This base joins a 200 gf load cell to its tester: it covers a flat 28 × 224 mm seat from 8 mm ahead of the hook axis, and takes a 5 mm dowel 20 mm behind the axis and 9 mm aside, and an M5 thumbscrew 115 mm behind. Heights above the seat: a bracket stands at 5.5 mm, a 10 mm wide spring at 7 mm (its fixed part 39 to 58 mm behind the axis, its free part moving 0.9 mm up and down), a post and two board spacers at 8 mm; M3 × 10 cap screws hold bracket and post from below, 9.5 mm each side, 5 and 132 mm behind, the bracket adjustable by 0.5 mm. M3 screws from above sit on the centre line at 47.5, 54.5, 76 and 101.5 mm, and an M3 stop screw at 6 mm; a 50 N side knock acts 85 mm up, and 200 are needed yearly, light in weight.

Everything is located from one flat face, so I mill the frame from 6061-T6 bar, 8 mm thick. Steel would weigh almost three times as much.

The front is stepped down to 5.5 mm. That seats the bracket and leaves 1.5 mm under the spring, more than its 0.9 mm of travel. The step ends where the spring's fixed part begins. From there a channel 1 mm deep and 10.08 mm wide lines the spring up, with 0.08 mm of play. Its round end starts about 1 mm behind the spring, so the cutter's radius does not meet the square corners.

The four screws from below have 6.5 mm counterbores, 3.3 mm deep, which sink their 3 mm heads below the seat. Their holes are 4 mm, giving the 0.5 mm adjustment each way. The other M3 holes and the M5 hole are tapped right through, which leaves no blind holes to clear of chips. The dowel hole is reamed to H7.

The part in CadQuery (millimetres):

```python
"""Frame. z = 0 is the seat on the tester. The hook axis stands at x = 0, y = ROD_Y, and y rises behind it."""

import cadquery as cq

LENGTH = 228
ROD_Y = 10
POST_Y = 142
SCREW_X = 9.5
M3 = 3
M3_BORE = 6.5
M3_BORE_DEPTH = 3.3
FRAME_W, FRAME_T, FRAME_END = 28, 8, 2
M3_LOOSE = 4  # the bracket slides 0.5 each way until it is centred on the hook axis, and is then tightened
STEP_Z, SEAT_Z, SEAT_PLAY, SEAT_END = 5.5, 7, 0.08, 74
DOWEL_AT, DOWEL_D, THUMB_Y, THUMB_D = (9, 30), 5, 125, 5
ELEMENT_W = 10
WINDOW_FROM = 9
WINDOW = 30
FIXED_BLOCK = 5
WINDOW_TO = WINDOW_FROM + WINDOW
FOOT_FROM = WINDOW_TO + FIXED_BLOCK
FOOT_L = 14
ELEMENT_SCREWS = (FOOT_FROM + FOOT_L / 4, FOOT_FROM + 3 * FOOT_L / 4)
STOP_OFFSET = 6
LEG_Y = 5
BOARD_Y = 92.5
BOARD_HOLES = (-6.5, 19)
STEP_Y = ROD_Y + WINDOW_TO
FRAME_SCREWS = [(x, y) for y in (ROD_Y + LEG_Y, POST_Y) for x in (-SCREW_X, SCREW_X)]
FRAME_TAPS = [(0, ROD_Y + y) for y in (STOP_OFFSET, *ELEMENT_SCREWS)] + [(0, BOARD_Y + y) for y in BOARD_HOLES]

frame = (
    cq.Workplane("XY")
    .center(0, LENGTH / 2)
    .box(FRAME_W, LENGTH - 2 * FRAME_END, FRAME_T, centered=(True, True, False))
)

# Step under the spring's free part, and the channel that lines up its fixed part
step = (
    cq.Workplane("XY", origin=(0, STEP_Y / 2, STEP_Z))
    .box(FRAME_W, STEP_Y, FRAME_T, centered=(True, True, False))
)
channel = (
    cq.Workplane("XY", origin=(0, SEAT_END / 2, SEAT_Z))
    .slot2D(SEAT_END, ELEMENT_W + SEAT_PLAY, 90)
    .extrude(FRAME_T)
)
frame = frame.cut(step).cut(channel)

# The workplane on the underside has its y axis along -Y
frame = (
    frame.faces("<Z").workplane(origin=(0, 0, 0))
    .pushPoints([(x, -y) for x, y in FRAME_SCREWS])
    .cboreHole(M3_LOOSE, M3_BORE, M3_BORE_DEPTH)
)
frame = (
    frame.faces(">Z").workplane(origin=(0, 0, 0))
    .pushPoints(FRAME_TAPS)
    .hole(M3)
)
frame = (
    frame.faces(">Z").workplane(origin=(0, 0, 0))
    .pushPoints([DOWEL_AT])
    .hole(DOWEL_D)
)
frame = (
    frame.faces(">Z").workplane(origin=(0, 0, 0))
    .pushPoints([(0, THUMB_Y)])
    .hole(THUMB_D)
)

result = frame
```
